Where the harness leaves the top of a robot's turning axis it needs a closed box that anchors it and shares it out. The box stands on the turret, which turns with it. Zero is the axis on the machined hub face; y points to the shoulder case.

- Hub face: 127 mm across, with three fixing bosses on a 125 mm circle at 45°, 165° and 285°.
- Inside stands the end of a shaft that does not turn with the turret: 79 mm across up to 10 mm high, and screw heads up to 14.4 mm within 38 mm of the axis.
- Shoulder case: a flat wall at y = 67, with a 36 mm cable bore at x = 0, 48 mm up. A slit rubber grommet sits in its mouth and stands out 7 mm; it is pushed in from inside the box, once the box is in place.
- One motor lead, about 7 mm thick, leaves to each side.

The harness below twists by 180° each way, and none of that may pass the box. From 25 mm up keep within 40 mm to either side, and stay under 90 mm high with the lid. Oil mist outside. 1,000 a year.

The box has two jobs in two places, so I join two shapes: a low dome over the shaft end and an upright trunk against the shoulder case. Sand casting in A356 makes both in one piece, with cored rooms.

The dome is 122 mm across with 5 mm walls. Its ceiling at 17 mm clears the screw heads by 2.6 mm. The trunk is 64 mm wide at its foot and 72 mm high, open at the top for fingers and pliers and closed by a lid on four M4 threads. Its rear face is milled to y = 66.5, half a millimetre off the case, with a 36 mm bore in line with the case's. The case's grommet reaches 6.5 mm into it and closes the gap to the oil mist.

A 12 mm bar is cast across the trunk 27.5 mm up. Two 5 mm holes through it take a cable tie, so the harness is held there and the twist stays below. Each side wall has a 22 mm hole for a motor lead's grommet.

CAD program (CadQuery, mm):

```python
"""Cable box."""

import math
import cadquery as cq


def polar(radius, angle, centre=(0, 0)):
    return centre[0] + radius * math.cos(math.radians(angle)), centre[1] + radius * math.sin(math.radians(angle))


def bolt_circle(diameter, count, start=0, centre=(0, 0)):
    return [polar(diameter / 2, start + k * 360 / count, centre) for k in range(count)]


def corners(x, y, centre=(0, 0)):
    return [(centre[0] + i * x, centre[1] + j * y) for i, j in ((1, 1), (-1, 1), (-1, -1), (1, -1))]


SHOULDER_HEIGHT = 352
DRAFT = math.tan(math.radians(1.5))
STOCK = 2.5  # on cast faces that are machined
LEAD_IN = 0.5
TIE_HOLE = 5
PITCH = {4: 0.7}
CLEARANCE = {4: 4.5}
CASE_PAD = 87
TURRET_SPLIT, SHOULDER_SPLIT = 93, 154  # lid faces: above the floor, and left of the arm's plane
PASSAGE, PASSAGE_BORE = (-70, -124), 36  # where the harness crosses the shoulder case, measured from the shoulder's axis
GROMMET = 22
DOME_RADIUS, DOME_HEIGHT, DOME_WALL, DOME_SEAT, DOME_SCREWS = 61, 22, 5, 12, bolt_circle(125, 3, 45)
TRUNK_HALF, TRUNK_FRONT, TRUNK_BACK, TRUNK_HEIGHT = 32, -24, SHOULDER_SPLIT - CASE_PAD - 0.5, 72
TRUNK_ROOM, TRUNK_SCREWS, TIE_BAR, TIE_BAR_AT = (22.5, 37, 12, (0, 22)), corners(24, 37.5, (0, 22.5)), 12, (23, 27.5)
TRUNK_LEVEL, TRUNK_OUTLET = SHOULDER_HEIGHT + PASSAGE[1] - TURRET_SPLIT - CASE_PAD, 36  # of the passage; of the motors' leads


def outline(x, y, radius, centre, inset, z):
    """A rectangle with half sides x and y and round corners, moved inwards by inset."""
    path = cq.Workplane("XY", origin=(0, 0, z))
    for k, corner in enumerate(corners(x - radius, y - radius, centre)):
        start, middle, end = [polar(radius - inset, 90 * k + a, corner) for a in (0, 45, 90)]
        path = (path.lineTo(*start) if k else path.moveTo(*start)).threePointArc(middle, end)
    return path.close().val()


def drafted_block(x, y, radius, centre, z0, z1, draft=DRAFT):
    """A rounded block that narrows from z0 to z1."""
    wires = [outline(x, y, radius, centre, 0, z0), outline(x, y, radius, centre, abs(z1 - z0) * draft, z1)]
    return cq.Workplane(obj=cq.Solid.makeLoft(wires, True))


def drafted_boss(x, y, radius, z0, z1):
    """A round boss that narrows from z0 to z1."""
    height = abs(z1 - z0)
    cone = cq.Solid.makeCone(radius, radius - height * DRAFT, height, cq.Vector(x, y, z0), cq.Vector(0, 0, z1 - z0))
    return cq.Workplane(obj=cone)


def cable_box_outside():
    back = TRUNK_BACK + STOCK + 1
    body = drafted_boss(0, 0, DOME_RADIUS, -STOCK, DOME_HEIGHT).faces(">Z").edges().fillet(5)
    body = body.union(drafted_block(TRUNK_HALF, (back - TRUNK_FRONT) / 2, 8, (0, (back + TRUNK_FRONT) / 2), -STOCK, TRUNK_HEIGHT + STOCK))
    for x, y in DOME_SCREWS:
        body = body.union(drafted_boss(x, y, 7, -STOCK, DOME_HEIGHT).faces(">Z").edges().fillet(1.5))
    return body


def cable_box_room():
    room = drafted_boss(0, 0, DOME_RADIUS - DOME_WALL, -STOCK, DOME_HEIGHT - DOME_WALL).faces(">Z").edges().fillet(3)
    for x, y in DOME_SCREWS:
        room = room.cut(drafted_boss(x, y, 8, DOME_HEIGHT, -STOCK - 1))
    room = room.union(drafted_block(*TRUNK_ROOM, TRUNK_HEIGHT + STOCK, 8, draft=-DRAFT).faces("<Z").edges().fillet(3))
    # the harness is tied to this bar
    return room.cut(cq.Workplane("YZ").center(*TIE_BAR_AT).circle(TIE_BAR / 2).extrude(TRUNK_HALF, both=True))


part = cable_box_outside().cut(cable_box_room())

# machined faces: the floor, the top and the rear of the trunk
part = part.intersect(cq.Workplane("XY").box(200, 100 + TRUNK_BACK, TRUNK_HEIGHT, centered=False).translate((-100, -100, 0)))

# screws of the dome and of the trunk's lid
part = (
    part.copyWorkplane(cq.Workplane("XY", origin=(0, 0, DOME_HEIGHT)))
    .pushPoints(DOME_SCREWS)
    .cboreHole(CLEARANCE[4], 8, DOME_HEIGHT - DOME_SEAT, depth=DOME_HEIGHT)
)
part = (
    part.copyWorkplane(cq.Workplane("XY", origin=(0, 0, TRUNK_HEIGHT)))
    .pushPoints(TRUNK_SCREWS)
    .cboreHole(3.3, 4, 8, depth=8 + 2 * PITCH[4])
)

# passage of the harness, with its lead-in
TRUNK_REAR = cq.Plane(origin=(0, TRUNK_BACK, TRUNK_LEVEL), xDir=(1, 0, 0), normal=(0, 1, 0))
part = (
    part.copyWorkplane(cq.Workplane(TRUNK_REAR))
    .pushPoints([(0, 0)])
    .cskHole(PASSAGE_BORE, PASSAGE_BORE + 2 * LEAD_IN, 90, depth=12)
)

# grommets in both sides of the trunk
part = part.cut(
    cq.Workplane("YZ").center(TRUNK_OUTLET, TRUNK_LEVEL).circle(GROMMET / 2).extrude(TRUNK_HALF, both=True)
)

# holes for the ties, across the bar
TIE_SEAT = cq.Plane(origin=(0, *TIE_BAR_AT), xDir=(1, 0, 0), normal=(0, *polar(1, 125)))
part = part.cut(
    cq.Workplane(TIE_SEAT).pushPoints([(-11, 0), (11, 0)]).circle(TIE_HOLE / 2).extrude(TIE_BAR, both=True)
)

result = part
```
